This piece guides a faceting machine's arm on its mast. Use the arm's top face as z 0.

The arm is 25.4 mm thick and has a 21.00 mm bore through it. The mast is 15.835 mm across. Two bought bushes run on it, each 15.875 inside, 18.26 outside and 12.7 long, lined with PTFE; this piece holds them. The arm rests on a nut below and must follow it down under its own weight. Its centre of gravity is up to 90 mm from the mast, and friction in the bushes is 0.1 to 0.2. The arm may lean no more than 0.06 degree each way through play.

At the highest setting the mast ends 28 mm above the arm. The piece must stay fast in the arm. It gets wet. Yearly need: 200.

Length decides both demands. If the bushes spanned only the arm's 25.4 mm, 0.04 mm of play would let it lean 0.09 degree, which is too much. I carry the sleeve 25 mm above the arm, within the 28 available. The bushes then span 50.4 mm, and the lean is 0.045 degree.

The same length keeps the head from hanging up. It would jam at a friction above 50.4 / (2 x 90) = 0.28, and the lining has 0.2 at most.

The lower part is 21.04 mm across, a press fit in the arm. Above it the diameter grows to 23 mm, and the shoulder seats on the arm's top. The 18.26 mm bore runs straight through for both bushes, which leaves walls of 1.4 and 2.4 mm. It is turned from brass and blackened, with 0.5 mm chamfers at both outer ends.

The model, in CadQuery:

```python
"""Sleeve."""

import cadquery as cq

TIGHT = 0.04
EDGE = 0.5
SLEEVE_D, SLEEVE_H, SLEEVE_SEAT = 23, 25, 21
BUSH_D = 18.26
ARM = 25.4

head = (
    cq.Workplane("XY")
    .circle(SLEEVE_D / 2)
    .extrude(SLEEVE_H)
    .faces(">Z")
    .edges()
    .chamfer(EDGE)
)

seat = (
    cq.Workplane("XY")
    .circle((SLEEVE_SEAT + TIGHT) / 2)
    .extrude(-ARM)
    .faces("<Z")
    .edges()
    .chamfer(EDGE)
)

sleeve = head.union(seat).faces(">Z").workplane().hole(BUSH_D)

result = sleeve
```
